- Output wheel of a one-stage drive between a small motor and a drone's propeller; reduction 5.2 to 1.
- Datum: rotor axis and the lower face of the fixed bronze bush above the wheel, 5 mm across.
- Pinion: nylon, 10 teeth, module 0.4, 20°, profile shift +0.35, axis 12.4 mm away, from 0.2 to 3.6 mm below the datum.
- Steel shaft: 1.96 mm with a knurled foot that ends 4.0 mm below the datum.
- The propeller's lift, 0.55 N, pulls the wheel up against the bush; 0.2 mm of play is wanted there.
- Room: 10.9 mm radius between fixed posts, and 6 mm deep at the axis.
- 4,950 rpm, 6.3 mN·m; runs dry in open air.
- 400,000 a year.

The pinion and ratio ask for 52 teeth. A shift of -0.35 matches the pinion's and keeps the 12.4 mm centres. The wheel is then 21.2 mm over its tips, inside the posts. Tooth force is 6.3 / 10.4 = 0.6 N, so a moulded wheel is ample. Acetal runs dry against nylon.

The teeth are 2 mm wide and sit midway along the 3.4 mm pinion. They stay in full mesh if the wheel shifts up to 0.7 mm either way.

Six spokes, 1.3 mm wide and 1.1 mm thick, join rim and hub and save weight. The hub is 4.4 mm across at its upper end, which stands 0.2 mm under the bush and takes the lift. Its 1.86 mm bore is pressed on the knurl and is closed below. That closed end gives a place for a central gate, so all spokes fill alike and the wheel stays round.

CAD program (build123d, mm):

```python
"""Spur gear. Spoked, with a blind hub that is pressed on the shaft's knurl

z runs up the rotor's axis; the datum, the bush's lower face, lies at z = -3.6 (PLATE_Z).
"""

from math import acos, cos, degrees, pi, radians, tan
from build123d import *

WALL = 0.9
ROOT_R = 0.5
CORE_DRAFT = 0.6
MODULE = 0.4
GEAR_TEETH = 52
SHIFT = 0.35
ADDENDUM = 0.9
BACKLASH = 0.09
PRESSURE_ANGLE = 20
PLATE_Z = -3.6
SHAFT_D = 1.96
SHAFT_Z = -7.6
KNURL_GRIP = 0.1
END_PLAY = 0.2
LEAD_IN = 0.3
HUB_BORE = SHAFT_D - KNURL_GRIP
GEAR_Z, GEAR_W, GEAR_HUB_D, GEAR_RIM, SPOKES, SPOKE_W = -6.5, 2, 4.4, 1.1, 6, 1.3
UP = (Align.CENTER, Align.CENTER, Align.MIN)
CUT = Mode.SUBTRACT


def post(d, tip, root, mode=Mode.ADD, draft=CORE_DRAFT):
    """A drafted round post or hole along z: d across at the height tip, wider toward the height root."""
    radii = (d / 2, d / 2 + abs(root - tip) * tan(radians(draft)))
    with Locations((0, 0, min(tip, root))):
        Cone(*(radii if tip < root else radii[::-1]), abs(root - tip), align=UP, mode=mode)


def turned(outline, mode=Mode.ADD):
    """Revolves an outline of (radius, height) about z."""
    with BuildSketch(Plane.XZ) as section:
        Polygon(*outline, align=None)
    add(Solid.revolve(section.sketch.face(), 360, Axis.Z), mode=mode)


def tip_radius(teeth, shift):
    return MODULE * (teeth / 2 + ADDENDUM + shift)


def involute_teeth(teeth, shift):
    """A spur wheel's outline, with a tooth on +x."""
    pressure, pitch = radians(PRESSURE_ANGLE), MODULE * teeth / 2
    base, tip, root = pitch * cos(pressure), tip_radius(teeth, shift), pitch + MODULE * (shift - 1.25)
    half = (MODULE * (pi / 2 + 2 * shift * tan(pressure)) - BACKLASH / 2) / (2 * pitch) + tan(pressure) - pressure

    def flank(r, side):
        roll = acos(min(base / r, 1))
        return Vector(r, 0).rotate(Axis.Z, side * degrees(half - tan(roll) + roll))

    start = max(base, root)
    with BuildLine() as tooth:
        for side in (1, -1):
            ThreePointArc(*[flank(start + (tip - start) * f, side) for f in (0, 0.45, 1)])
            if root < start:
                Line(flank(root, side), flank(start, side))
        Line(flank(tip, -1), flank(tip, 1))
        Line(flank(root, 1), flank(root, -1).rotate(Axis.Z, 360 / teeth))
    return Face(Wire([edge.rotate(Axis.Z, k * 360 / teeth) for k in range(teeth) for edge in tooth.edges()]))


rim, hub_top = MODULE * (GEAR_TEETH / 2 - SHIFT - 1.25) - GEAR_RIM, PLATE_Z - END_PLAY
with BuildPart() as gear:
    with BuildSketch(Plane.XY.offset(GEAR_Z)):
        add(involute_teeth(GEAR_TEETH, -SHIFT))
        Circle(rim, mode=CUT)
    extrude(amount=GEAR_W)
    with BuildSketch(Plane.XY.offset(GEAR_Z + GEAR_W / 2)) as web:
        Circle(rim + 0.3)
        Circle(rim - 0.3, mode=CUT)
        Circle(GEAR_HUB_D / 2 + 0.5)
        with PolarLocations(rim / 2, SPOKES):
            Rectangle(rim, SPOKE_W)
        fillet([v for wire in web.face().inner_wires() for v in wire.vertices()], ROOT_R)
    extrude(amount=GEAR_RIM / 2, both=True)
    post(GEAR_HUB_D, hub_top, GEAR_Z + GEAR_W / 2)
    post(GEAR_HUB_D, SHAFT_Z - WALL, GEAR_Z + GEAR_W / 2)
    turned([(0, SHAFT_Z), (HUB_BORE / 2, SHAFT_Z), (HUB_BORE / 2, hub_top - LEAD_IN), (HUB_BORE / 2 + LEAD_IN, hub_top), (0, hub_top)], CUT)

result = gear.part
```
